- Four of these guide a sliding steel bar by its long corners, without oil or grease, since the bar is also gripped by friction. That makes 400 a year.
- Each sits in a blind bore, 3 mm across and 17.5 mm deep, parallel to the bar and open toward it along its whole length. A 1.5 mm hole opens the bore's far end, so that a worn guide can be pushed out.
- Measured from the bore's axis, the bar's side face lies 0.8 mm toward the bar's middle at the lower two and 0.9 mm at the upper two, which needn't guide it sideways. Its top or bottom face lies 0.5 mm away from the middle.
- The bar weighs 21 g, moves 10 mm at 30 mm/s and brings no rated side load. Its faces bow outward by up to 0.01 mm and must not jam.
- One pattern must serve all four corners.

With no lubricant allowed, the guide has to run dry on ground steel, so I take phenolic laminate. The load should be no more than a few newtons.

A length of ground rod is faced and tapered in the lathe, then milled in V-blocks. It is 2.9 mm across, which leaves 0.05 mm all round for epoxy, and as long as the bore is deep. The rebate's two faces lie 0.78 and 0.52 mm from the axis. That gives 0.02 mm of play, twice what the bar bows, except at the sides of the upper two, which stand 0.12 mm clear.

Both ends taper to 2.6 mm over 0.8 mm. Either end can then enter a bore first, and by turning the rod end for end the same piece fits every corner.

The part in FreeCAD (millimetres):

```python
"""Guide. A rod along x with a rebate for one corner of the bar; both ends taper, so that it serves in any bore."""

import FreeCAD as App
import Part
from FreeCAD import Vector

RAIL_W = 11  # the bar is two rails, one above the other, with a gap between them
RAIL_T = 2
RAIL_GAP = 6.6
GUIDE_BORE, GUIDE_GLUE_T, GUIDE_L = 3, 0.05, 17.5  # bonded with epoxy in reamed bores; until it has set, vacuum holds all four on the corners of one gauge bar, which sets the play
GUIDE_NOSE_D = 2.6
GUIDE_NOSE_L = 0.8
GUIDE_Y, GUIDE_Z = 6.3, 4.8  # a lower bore's axis, from the bar's; the upper two lie 0.1 further out sideways
GUIDE_PLAY = 0.02  # a side; the grip bows each rail out by 0.01 at most
GUIDE_D = GUIDE_BORE - 2 * GUIDE_GLUE_T
REBATE_Y = RAIL_W / 2 + GUIDE_PLAY - GUIDE_Y
REBATE_Z = RAIL_GAP / 2 + RAIL_T + GUIDE_PLAY - GUIDE_Z

end, r, nose = GUIDE_L / 2, GUIDE_D / 2, GUIDE_NOSE_D / 2
profile = Part.makePolygon([
    Vector(-end, 0, 0),
    Vector(end, 0, 0),
    Vector(end, nose, 0),
    Vector(end - GUIDE_NOSE_L, r, 0),
    Vector(GUIDE_NOSE_L - end, r, 0),
    Vector(-end, nose, 0),
    Vector(-end, 0, 0),
])
guide = Part.Face(profile).revolve(Vector(0, 0, 0), Vector(1, 0, 0), 360)
rebate = Part.makeBox(GUIDE_L, GUIDE_D, GUIDE_D, Vector(-end, REBATE_Y - GUIDE_D, REBATE_Z - GUIDE_D))
guide = guide.cut(rebate)

result = guide
Part.show(result)
```
